- Cover round the charging port on a warehouse robot's end. It marks that end in orange, and scuffs must not show another colour. 1,000 a year.
- Datum: x from the centreline, z from the floor.
- It lies on a bowed fascia (R840, upright axis), 10 mm behind the robot's nose, and must not pass the nose.
- Room on the fascia: half width 170 at z 60, growing to 213 at z 127. Above it is a stop button, 43 across, at (140, 181).
- The port's sleeve, 134 × 71 with R6 corners, comes through at z 107.5.
- A socket cap, 19.5 across, sits at (0, 156).
- Four 2.9 mm tapping screws come from behind at x ±140, z 80 and 136; none may show.
- A label 76 × 45 is glued on at x 82 to 158, z 93 to 138.

Scuffs decide the material: ABS coloured right through, injection moulded, shows orange under a scratch where paint would not.

The panel is a shallow tray with 2.5 mm walls. Its face is bowed at R849.5, so it stands 9.5 mm off the fascia and half a millimetre behind the nose. The outline widens from the bottom edge to about 410 at z 127 and then draws in, following the room with a few millimetres to spare. The front edge is rounded at R7, and the sides taper 1.5° so the part leaves its mould.

The port's opening has 0.3 mm of play round the sleeve. A round notch, 21 across, in the top edge clears the socket cap. The wall runs round the notch and back to the fascia, 2.3 mm thick over the port and 2.5 elsewhere. Without it the notch would cut through the top wall and leave a strip of face only 2.3 mm high and 2.5 thick above the port's opening, which a knock would crack; with it that strip is 9.5 mm deep and stands on the fascia.

Four bosses, 6.6 across at the root, take the screws from behind. Their holes narrow from 2.4 mm at the mouth to 2.2 at the end. Core pins 0.2 mm thinner would make them 2.2 narrowing to 2.0, about the core of the screw itself, which could split the bosses. The holes stop 2 mm short of the face, which stays smooth for the label.

The part in CadQuery (millimetres):

```python
"""Orange panel."""

import math
import cadquery as cq

SIDES = (1, -1)
HALF_L = 440
END_R = 850
SHELL_Z1 = 214
DRAFT = 0.6
RECESS = 10
PANEL = [(166, 60), (208, 127), (180, 157)]
PANEL_FACE, PANEL_WALL = 0.5, 2.5
PANEL_SCREWS = [(a * 140, z) for z in (80, 136) for a in SIDES]
PORT_W = 134
PORT_H = 71
PORT_Z = 107.5
SOCKET_AT = (0, 156)
BOSS_D = 6.6
PILOT_D = 2.3


def end_y(x, inset=0):
    return END_R - HALF_L - math.sqrt((END_R - inset) ** 2 - x**2)


def across(y, z=0):
    """The upright plane at y, with x and z as its axes; it faces -y."""
    return cq.Workplane("XZ", origin=(0, y, z))


def both_halves(points):
    return [*points, *((-x, z) for x, z in reversed(points))]


def hull(inset):
    """All that lies further in than inset from the bowed end."""
    return cq.Workplane("XY", origin=(0, END_R - HALF_L, 0)).circle(END_R - inset).extrude(SHELL_Z1)


def peg(x, z, d, y0, y1):
    """A boss or core pin along y, d across at y0 and narrowing toward y1."""
    length = abs(y1 - y0)
    tip_r = d / 2 - length * math.tan(math.radians(DRAFT))
    cone = cq.Solid.makeCone(d / 2, tip_r, length, cq.Vector(x, y0, z), cq.Vector(0, y1 - y0, 0))
    return cq.Workplane(obj=cone)


def port_outline(grow=0):
    """The port's outside, which widens toward the back."""
    outline = (
        cq.Sketch()
        .rect(PORT_W + 2 * grow + 0.8, PORT_H + 2 * grow + 0.8)
        .vertices()
        .fillet(6 + grow)
    )
    return across(-400, PORT_Z).placeSketch(outline).extrude(50, taper=DRAFT)


def panel_body(wall=0):
    points = [cq.Vector(x, -395, z) for x, z in both_halves(PANEL)]
    face = cq.Face.makeFromWires(cq.Wire.makePolygon(points, close=True))
    outline = face.fillet2D(12, face.Vertices()).outerWire()
    if wall:
        outline = outline.offset2D(-wall)[0]
    return (
        across(-395)
        .add(outline)
        .toPending()
        .extrude(55, taper=1.5)
        .intersect(hull(PANEL_FACE + wall))
        .faces("%CYLINDER")
        .edges()
        .fillet(7 - wall)
    )


def panel_room():
    """The inside of an orange panel, less its bosses and the wall round its notch."""
    room = panel_body(PANEL_WALL).cut(socket_notch(PANEL_WALL))
    for x, z in PANEL_SCREWS:
        room = room.cut(peg(x, z, BOSS_D, end_y(x), end_y(x) + 16))
    room = room.union(hull(RECESS))
    for x, z in PANEL_SCREWS:
        room = room.union(peg(x, z, PILOT_D + 0.2, end_y(x) + 16, end_y(x, 2.5)))  # its draft starts behind the boss
    return room


def socket_notch(wall=0):
    """Room for the socket's cap, or the outside of the wall round it."""
    return peg(*SOCKET_AT, 21 + 2 * wall, -HALF_L - 10, -HALF_L + 20)


result = panel_body().cut(panel_room()).cut(port_outline(0.3)).cut(socket_notch())
```
